- Leads a cable bundle through the hollow roll drive of a robot forearm, and keeps the bundle and the gears' grease apart.
- Datum: front face of a web in the roll shaft; distances run toward the motor side.
- Web: 8 mm thick, 19 mm hole, which opens to 28 mm behind it. The guide turns with this shaft, ±180° at up to 410°/s.
- Reducer and gear round it have a 21 mm bore and turn at up to 4,000 rpm.
- A fixed wall has a 20 mm hole from 75 to 84.
- A fixed lip seal for a 19 mm shaft sits from 84 to 88.
- The cables twist inside; they need the widest bore and no sharp edge.
- It is put in from the front, after the eight M4 screws that hold the web. Their heads stand on the web's front face, on a 46 mm circle, and leave 39 mm free inside them.
- 1,000 a year.

The seal fixes the outside at 19 mm, which leaves 1 mm all round to the fast reducer bore. A wall of 1.5 mm then gives the cables 16 mm.

Acetal is smooth against twisting cables, stands grease and springs enough to snap in, which spares the guide screws of its own. The seal's lip moves at only 7.2 rad/s × 9.5 mm = 68 mm/s, which a plastic surface can take. The part is round throughout, so it is turned from rod.

A 30 mm flange stops on the front of the web. Behind the web a barb of 19.64 mm springs out; passing the 19 mm hole squeezes it by 3.3 %. Between them the tube is 19.08 mm, a light press in the hole, so it turns with the shaft.

The tube ends at 92, 4 mm past the seal, with an outer chamfer that opens the lip. The front mouth widens from 16 to 19 mm, so that the cables do not bend over an edge.

CAD program (CadQuery, mm):

```python
"""Cable guide. It lies along z, which runs toward the motor side; the front face of the web is at z = -130."""

import cadquery as cq

# (diameter, height)
GUIDE_OUTSIDE = [(30, -133), (30, -130), (19.08, -130), (19.08, -121.9), (19.64, -121.9), (19.64, -121.4), (19, -120), (19, -39), (18, -38)]  # its barb snaps behind the web of the shaft
GUIDE_INSIDE = [(19, -133), (16, -131.5), (16, -38.5), (17, -38)]


def turned(profile):
    """A profile of (diameter, height) revolved about the z axis."""
    return (
        cq.Workplane("XZ")
        .polyline([(d / 2, z) for d, z in profile])
        .close()
        .revolve(360, (0, 0), (0, 1))
    )


guide = turned(GUIDE_OUTSIDE + GUIDE_INSIDE[::-1])

result = guide
```
